This is the nose that plugs into a pressure-washer lance, 8,000 a year. The lance has a 14 mm bore and a male M22 x 1.5 thread; water comes at 250 bar and up to 60 °C.

Measure from the part's rear face. The inlet tube enters there with an M14 x 1 thread; its end stops at 13 mm and presses a copper washer, 9 x 13 x 1, against a floor at 14 mm. A lock nut's neck, 17.5 mm across, bears on the rear face. A union nut slides over that neck: its 17.7 mm hole ends in a shoulder that must pull this part toward the lance, and its bore beyond is 20.5 mm. An O-ring of 10.5 x 2 seals in the lance.

Pressure on the lance's bore pushes the part back with 3.85 kN. It has to be screwed onto the tube when no spanner can reach its outside.

The union nut needs something to pull on, so the rear is a collar of 20.2 mm. It passes the nut's 20.5 mm bore and overlaps the 17.7 mm hole; 3.85 kN over that 74 mm² ring is 52 MPa, which brass C360 bears. The collar is 18 mm long and holds the tube's M14 x 1 socket with 3.1 mm of wall.

The nose is 13.9 mm across and 10 mm long, with a chamfer to enter the lance. Its groove has a 10.7 mm root, which squeezes the 2 mm O-ring to 1.65 mm.

To tighten it from the front I broach the 6.2 mm water way for a 6 mm hexagon key. The key's corners leave 1.9 mm of wall under the groove. Everything else is turned from round bar.

The model, in FreeCAD:

```python
"""Inlet spigot."""

import math
import FreeCAD as App
import Part
from FreeCAD import Vector

FINE_M, FINE_CORE, FINE_TAP, FINE_SEAT = 14, 13, 12.5, 14  # M14 x 1 socket for the tube
SPIGOT_COLLAR = (20.2, 18)
SPIGOT_NOSE, SPIGOT_GROOVE = (13.9, 28), (10.7, 22.8, 2.65)  # M22 x 1.5 lance coupling with a 14 mm bore (M22-14)
SPIGOT_BORE, SPIGOT_KEY = 6.2, 6.05  # the water way takes a 6 mm hexagon key

collar, shoulder = SPIGOT_COLLAR
nose, end = SPIGOT_NOSE
root, start, width = SPIGOT_GROOVE
chamfer = 0.8

spigot = Part.makeCylinder(collar / 2, shoulder).multiFuse([
    Part.makeCylinder(nose / 2, start - shoulder, Vector(0, 0, shoulder)),
    Part.makeCylinder(root / 2, width, Vector(0, 0, start)),
    Part.makeCylinder(nose / 2, end - start - width - chamfer, Vector(0, 0, start + width)),
    Part.makeCone(nose / 2, nose / 2 - chamfer, chamfer, Vector(0, 0, end - chamfer)),
])

# A stepped bore along z, and a hexagon with flats toward y
corner = SPIGOT_KEY / 2 / math.cos(math.pi / 6)
points = [
    Vector(corner * math.cos(i * math.pi / 3), corner * math.sin(i * math.pi / 3), 0)
    for i in range(6)
]
hexagon = Part.Face(Part.makePolygon(points + [points[0]]))

for tool in (
    Part.makeCylinder(FINE_M / 2, FINE_TAP),
    Part.makeCylinder(FINE_CORE / 2, FINE_SEAT),
    Part.makeCylinder(SPIGOT_BORE / 2, end),
    hexagon.extrude(Vector(0, 0, end)),
):
    spigot = spigot.cut(tool)

result = spigot.removeSplitter()
Part.show(result)
```
